At a robot's wrist, drive has to turn a right angle, from a shaft along the forearm into a reducer across it, one to one, at up to 1,770 rpm and about 45 N·m peak in both directions. The mating gear has 23 teeth of module 3, 11 mm wide, and both axes cross at the wrist centre. This part sits on the reducer's 30 mm input journal, which reaches from 52 to 73 mm from that centre, ends there in a shoulder, and has a 5 mm key 16 mm long in its middle; it enters through an 80 mm bore, stands from 46 mm outward inside the reducer's own 62 mm bore, runs in grease, must allow its distance from the centre to be adjusted, and is needed 1,000 times a year.

One to one at a right angle makes it the mate's equal: 23 teeth of module 3 on a 45° cone, 69 mm pitch diameter and about 73 mm over the tips, so it passes the 80 mm bore.

At the middle of the face the radius is 30.6 mm, so 45 N·m is 1.5 kN on a tooth, and roughly 140 MPa at its root. Reversing load and wear call for 16MnCr5, case-hardened. I turn the blank, mill the teeth, broach the keyway, harden and grind.

The hub is 58 mm across, which leaves 2 mm all round in the reducer's bore, and ends at 72 mm, 1 mm short of the shoulder. A shim pack fills that gap and sets the backlash, for which each tooth is 0.09 mm thin. The bore grips the journal over 20 mm with a light press fit; ahead of the journal it opens to 40 mm.

The part in build123d (millimetres):

```python
"""Large mitre gear."""

import math
from collections import namedtuple
from build123d import *

Mitre = namedtuple("Mitre", "module teeth face hub inside bore")


def polar(radius, angle, centre=(0, 0)):
    return (centre[0] + radius * math.cos(math.radians(angle)), centre[1] + radius * math.sin(math.radians(angle)))


KEYS = {5: (5, 3, 2.3), 6: (6, 3.5, 2.8), 10: (8, 5, 3.3)}  # DIN 6885 by width: height, depth in the shaft, depth in the hub
KEY_FOR = {17: 5, 19: 6, 22: 6, 30: 5, 32: 10, 50: 5}  # by bore; 30 and 50 take a smaller key than the standard's 8 and 14
LEAD = 0.5
BACKLASH = 0.03  # off each tooth of a spur gear; not used for this one
MITRE_BACKLASH = 0.09  # off each tooth, so 0.18 in a pair; a shim pack behind each gear sets its mounting distance
SNUG = 0.012
LARGE_MITRE = Mitre(3, 23, 11, [(58, 39.5), (58, 72)], [(40, 31), (40, 51), (30 - SNUG, 51), (30 - SNUG, 72)], 30)


def point(way, level, spot):
    """The place of a spot on the face at that level."""
    values = list(spot)
    values.insert("XYZ".index(way[1]), level)
    return Vector(*values)


def toward(way):
    return point(way, int(way[0] + "1"), (0, 0))


def outline(points, plane=Plane.XY):
    """A sketch through (x, y) corners; a third number rounds that corner."""
    edges, ends = [], []
    for before, here, after in zip(points[-1:] + points[:-1], points, points[1:] + points[:1]):
        corner = Vector(here[:2])
        a, b = (Vector(before[:2]) - corner).normalized(), (Vector(after[:2]) - corner).normalized()
        radius, half = here[2] if len(here) > 2 else 0, math.radians(a.get_angle(b)) / 2
        back = radius / math.tan(half)
        ends.append((corner + a * back, corner + (a + b).normalized() * (radius / math.sin(half) - radius) if radius else None, corner + b * back))
    for (start, middle, end), (following, _, _) in zip(ends, ends[1:] + ends[:1]):
        if middle is not None:
            edges.append(Edge.make_three_point_arc(start, middle, end))
        if (following - end).length > 1e-6:
            edges.append(Edge.make_line(end, following))
    return plane * Face(Wire(edges))


def spin(profile, axis="Z", centre=(0, 0), mode=Mode.ADD):
    """Revolves a half section of (radius, level) about an axis."""
    way = "+" + axis
    origin, radial = point(way, 0, centre), point(way, 0, (0.6, 0.8))
    revolve(outline(profile, Plane(origin, x_dir=radial, z_dir=radial.cross(toward(way)))), Axis(origin, toward(way)), mode=mode)


def turn(outside, inside=(), mode=Mode.ADD):
    """Revolves a turned piece about z, from its outside and its bore as (diameter, z)."""
    inside = inside or [(0, outside[0][1]), (0, outside[-1][1])]
    spin([(d / 2, z) for d, z in [*outside, *reversed(inside)]], mode=mode)


def prism(points, axis, start, end, mode=Mode.ADD, taper=0):
    """Extrudes an outline along an axis, from one level to another."""
    plane = {"X": Plane.YZ.offset(start), "Y": Plane.XZ.offset(-start), "Z": Plane.XY.offset(start)}[axis]
    face, way = outline(points, plane), toward(("+" if end > start else "-") + axis)
    extrude(face if face.normal_at().dot(way) > 0 else -face, abs(end - start), taper=taper, mode=mode)


def eased(outside, inside=()):
    """The same profiles with a lead-in chamfer on every square outside corner."""
    def ease(profile, side):
        out, last = [], len(profile) - 1
        for k, (d, z) in enumerate(profile):
            rises = k == 0 or profile[k - 1][1] == z and side * (d - profile[k - 1][0]) > 3 * LEAD
            falls = k == last or profile[k + 1][1] == z and side * (d - profile[k + 1][0]) > 3 * LEAD
            if d < 12:
                out.append((d, z))
            elif rises and profile[k + 1][0] == d:
                out += [(d - side * 2 * LEAD, z), (d, z + LEAD)]
            elif falls and profile[k - 1][0] == d:
                out += [(d, z - LEAD), (d - side * 2 * LEAD, z)]
            else:
                out.append((d, z))
        return out
    return ease(outside, 1), ease(inside, -1)


def keyway(bore):
    """Width of the hub's keyway, and how far it reaches from the axis."""
    return KEY_FOR[bore], bore / 2 + KEYS[KEY_FOR[bore]][2]


def cut_keyway(bore, start, end):
    wide, reach = keyway(bore)
    prism([(0, -wide / 2), (reach, -wide / 2), (reach, wide / 2), (0, wide / 2)], "Z", start, end, Mode.SUBTRACT)


def half_tooth(module, teeth, radius, backlash):
    """Half the angle that a 20 degree involute tooth takes up at that radius, in radians."""
    involute, pressure = lambda a: math.tan(a) - a, math.radians(20)
    base = module * teeth / 2 * math.cos(pressure)
    return (math.pi * module / 2 - backlash) / (module * teeth) + involute(pressure) - involute(math.acos(min(1, base / radius)))


def tooth_gap(module, teeth, place, corner=0, backlash=BACKLASH):
    """The outline of the gap between two teeth; place(radius, angle from the gap's middle) gives its points."""
    pitch = module * teeth / 2
    root, over = pitch - 1.25 * module, pitch + 1.15 * module
    foot = root + 0.8 * corner
    low = max(foot, pitch * math.cos(math.radians(20)))
    flank = lambda r, side, inward=0: place(r, side * (math.pi / teeth - half_tooth(module, teeth, max(r, foot), backlash) - inward / r))
    edges = [Edge.make_line(flank(r, -1, inward), flank(r, 1, inward)) for r, inward in ((root, corner), (over, 0))]
    for side in (-1, 1):
        edges.append(Edge.make_spline([flank(low + (over - low) * t, side) for t in (0, 0.12, 0.35, 0.65, 1)]))
        if low > foot:
            edges.append(Edge.make_line(flank(foot, side), flank(low, side)))
        if corner:
            edges.append(Edge.make_three_point_arc(flank(root, side, corner), flank(root + 0.24 * corner, side, 0.3 * corner), flank(foot, side)))
    return Wire(edges)


def mitre_point(mitre, radius, angle):
    """A point of the back cone, from its place on the spur gear that this cone unrolls to."""
    r = radius / math.sqrt(2)
    return Vector(*polar(r, math.degrees(angle) * math.sqrt(2) + 180 / mitre.teeth), mitre.module * mitre.teeth - r)


def mitre_toe(mitre):
    """The small end of the teeth, as a share of the large end."""
    return 1 - mitre.face / (mitre.module * mitre.teeth / math.sqrt(2))


def mitre_blank(mitre):
    size, toe, rise = mitre.module * mitre.teeth, mitre_toe(mitre), mitre.module / math.sqrt(2)
    front, back, tip = mitre.inside[0][1], mitre.hub[0][1], (size + 2 * rise, size / 2 - rise)
    land = tip[1] * toe + 0.4
    return [(tip[0] * land / tip[1], land), tip, (2 * (size - back), back), *mitre.hub], [(2 * (size * toe - land), land), (2 * (size * toe - front), front), *eased([], mitre.inside)[1]]


mitre = LARGE_MITRE

gap = Solid.make_loft([tooth_gap(mitre.module, mitre.teeth * math.sqrt(2), lambda r, a: mitre_point(mitre, r, a) * share, mitre.module / 3, MITRE_BACKLASH) for share in (mitre_toe(mitre) - 0.04, 1.04)], True)
with BuildPart() as wheel:
    turn(*mitre_blank(mitre))
    with PolarLocations(0, mitre.teeth):
        add(gap, mode=Mode.SUBTRACT)
    cut_keyway(mitre.bore, 0, mitre.hub[-1][1])

result = wheel.part
```
